A camera head pans on a small robot. Its servo stands upside down with the output pointing at the deck, so the output stays still and the case turns. This part ties that output to the deck. Need: 1,500 a year.

Datum: the pan axis on the deck's upper face. The deck has two M2 holes on opposite sides of the axis, 40.3 mm apart. The servo's horn is a cross, 18.6 mm over its arms and 1.5 mm thick, with a 1.9 mm hole in each arm at 7 mm radius. A screw through its centre, with a 4 mm head, is driven from below before the deck goes on.

Above the horn's lower face, the servo's case turns at 8.2 mm. A round hump on the case comes down to 4.2 mm and sweeps a radius of 9.4 mm. The servo stalls at 0.15 N m, and the head's weight tips with 0.034 N m.

The part is a foot with a hollow tower, moulded in ABS. The horn lies on a floor inside the tower, 6.8 mm above the deck. The wall rises round it to 14.2 mm, 0.8 mm under the turning case. The bore is 20 mm, so the case's hump sweeps past with 0.6 mm to spare.

Four screws hold the horn's arms. At 7 mm radius each takes 150/(4 × 7) = 5.4 N at stall. Bosses under the 2.5 mm floor give them 4.8 mm of depth while the floor stays thin. Four low pads between the arms set the horn's angle before the screws go in. A 4.8 mm hole in the middle lets the centre screw's head pass from below.

The foot is 34 × 36 × 3 mm and spreads the tipping load. It has a screw hole in each corner, and two on one diagonal meet the deck's holes.

CAD program (CadQuery, mm):

```python
"""Head base."""

import math
import cadquery as cq

DRAFT = 0.7
CROSS_SCREW_R = 7
PILOT_17 = 1.35
CLEAR_20 = 2.2
HORN_BOSS, HORN_SCREW_DEPTH = 3.4, 4.8
BASE, BASE_T, BASE_CORNER, BASE_HOLES, BASE_SEAT = (34, 36), 3, 2.5, (27.5, 29.5), 2
TOWER_D, TOWER_BORE, TOWER_H, TOWER_FLOOR, TOWER_FLOOR_T = 23, 19.8, 14.2, 6.8, 2.5


def polar(r, angle):
    return r * math.cos(math.radians(angle)), r * math.sin(math.radians(angle))


def boss(places, d, z, draft=0):
    """Round bosses or holes along z, d across at z[0]."""
    z0, z1 = z
    body = cq.Workplane("XY").pushPoints(places).circle(d / 2).extrude(abs(z1 - z0), taper=draft)
    if z1 < z0:
        body = body.mirror("XY")
    return body.translate((0, 0, z0))


horn_screws = [polar(CROSS_SCREW_R, 90 * k) for k in range(4)]

base = (
    cq.Workplane("XY")
    .placeSketch(cq.Sketch().rect(*BASE).vertices().fillet(BASE_CORNER))
    .extrude(BASE_T, taper=2)
    .union(boss([(0, 0)], TOWER_D, (BASE_T, TOWER_H), 1))
    .edges("%CIRCLE")
    .edges(cq.selectors.RadiusNthSelector(-1))
    .fillet(1)
    .cut(boss([(0, 0)], TOWER_BORE + 0.25, (TOWER_H, TOWER_FLOOR), 1))
    .cut(boss([(0, 0)], TOWER_BORE - 0.5, (0, TOWER_FLOOR - TOWER_FLOOR_T), 1))
    .cut(boss([(0, 0)], 4.8, (0, TOWER_FLOOR)))  # for the horn's screw
    .union(boss(horn_screws, HORN_BOSS, (TOWER_FLOOR - TOWER_FLOOR_T, TOWER_FLOOR - HORN_SCREW_DEPTH), DRAFT))
    .cut(boss(horn_screws, PILOT_17, (0, TOWER_FLOOR)))
    .union(
        boss([polar(CROSS_SCREW_R - 0.3, 45 + 90 * k) for k in range(4)], 4.4, (TOWER_FLOOR, TOWER_FLOOR + 1.2), 5)
    )  # clock the horn
    .copyWorkplane(cq.Workplane("XY", origin=(0, 0, BASE_T)))
    .rarray(*BASE_HOLES, 2, 2)
    .cboreHole(CLEAR_20, 4.2, BASE_T - BASE_SEAT)
)

result = base
```
